- Lower half of the terminal head on top of a 24 kV porcelain bushing. It holds two line terminals and closes the oil-filled bore.
- Datum: the bushing's axis. The porcelain's neck is 45 mm across, with an oblong hole 18 x 32 mm, corners R5, usable to 30 mm deep.
- Between them: a ring gasket 45 x 34 mm, 5 mm thick, fitted at 4 mm.
- Terminals: two copper tabs 35 x 5 mm, pointing opposite ways, each on an 8 mm copper rod 9 mm from the axis. The rods run down the bore and pull the head on to the gasket.
- Above: a round cap, 78 mm outside and 70 mm inside, bonded on.
- Load: 500 N in any direction at a tab's eye, 55 mm out.
- Both terminals are at line voltage, under 1 V apart. Sun and rain.
- 900 a year.

With less than a volt between the tabs, light insulation is enough; sealing and strength matter more. I press the base in bakelite round the tabs and rods, so the moulding itself seals them. Weathering is to be tested.

A sideways pull twists the head with 500 × 0.055 = 27.5 N·m. A round spigot would turn, so this one is oblong, 17 x 31 mm, with 0.5 mm of play at its root. It tapers by 1 degree and reaches 30 mm into the neck. A recess 1 mm deep centres the gasket.

The body is 78 mm across like the cap and 19 mm high, with 1.5 degrees of draft. The tabs lie flush with its top, where the mould parts. Beside them two wells leave a floor of 6 mm, so there is less thick material to cure. The 3 mm lips round the wells centre the cap and give the bond more area.

CAD program (CadQuery, mm):

```python
"""Head base. Moulded round tabs and leads, which it seals; its spigot keeps it from turning and tipping on the porcelain."""

from math import radians, tan
import cadquery as cq

SQUEEZED = 4
NECK_D = 45
NECK_Z = 407
STEM_L = 70
KEY_W = 17
KEY_L = 31
KEY_R = 4.5
KEY_H = 30
RECESS = 1
HEAD_D = 78
HEAD_Z = NECK_Z + SQUEEZED - RECESS
BASE_H = 19
HEAD_WALL = 4
DRAFT = 1.5
LIP_H, LIP_T, WELL_FLOOR = 3, 2.5, 6  # in the head's base
TAB_W = 35
TAB_T = 5
TAB_TIP = 70
TAB_ROOT = 1.5
LEAD_D = 8
LEAD_Y = 9
BOARD_T = 10
DISC_Z = RECESS - STEM_L - SQUEEZED - BOARD_T
LEAD_END, LEAD_TOP = DISC_Z - 21, HEAD_Z + BASE_H + 2


def terminals():
    """Both tabs with their leads brazed in, as they stand in the head."""
    tab_y = (TAB_TIP + TAB_ROOT) / 2
    part = (
        cq.Workplane("XY", origin=(0, 0, BASE_H - TAB_T))
        .pushPoints([(0, tab_y), (0, -tab_y)])
        .rect(TAB_W, TAB_TIP - TAB_ROOT)
        .extrude(TAB_T)
        .edges("|Z")
        .fillet(2)
    )
    for y in (LEAD_Y, -LEAD_Y):
        part = part.union(make_lead().translate((0, y, LEAD_END - HEAD_Z)))
    return part


def make_lead():
    """Threaded M8 at the lower end."""
    return cq.Workplane("XY").circle(LEAD_D / 2).extrude(LEAD_TOP - LEAD_END)


r = HEAD_D / 2


def halves(inset, z, rise):
    """The two areas beside the tabs, extruded with draft from height z."""
    # local x runs along the tabs
    outline = (
        cq.Sketch()
        .circle(r - HEAD_WALL - 0.15 - inset)
        .rect(HEAD_D, TAB_W + 1 + 2 * inset, mode="s")
        .vertices()
        .fillet(4.5 - inset)
        .reset()
    )
    plane = cq.Plane(origin=(0, 0, z), xDir=(0, 1, 0), normal=(0, 0, 1))
    return cq.Workplane(plane).placeSketch(outline).extrude(rise, taper=DRAFT)


part = (
    cq.Workplane(obj=cq.Solid.makeCone(r - BASE_H * tan(radians(DRAFT)), r, BASE_H))
    .faces("<Z")
    .edges()
    .fillet(1.5)
)
part = part.cut(cq.Workplane("XY").circle(NECK_D / 2 + 0.2).extrude(RECESS))

key = cq.Sketch().rect(KEY_W, KEY_L).vertices().fillet(KEY_R).reset()
part = part.union(
    cq.Workplane("XY", origin=(0, 0, RECESS))
    .placeSketch(key)
    .extrude(-SQUEEZED - KEY_H, taper=1)
)

# on each side of the tabs, a lip for the cap and a well inside it
part = part.union(halves(0, BASE_H, LIP_H))
part = part.cut(halves(LIP_T, BASE_H + LIP_H, WELL_FLOOR - BASE_H - LIP_H))

result = part.cut(terminals())
```
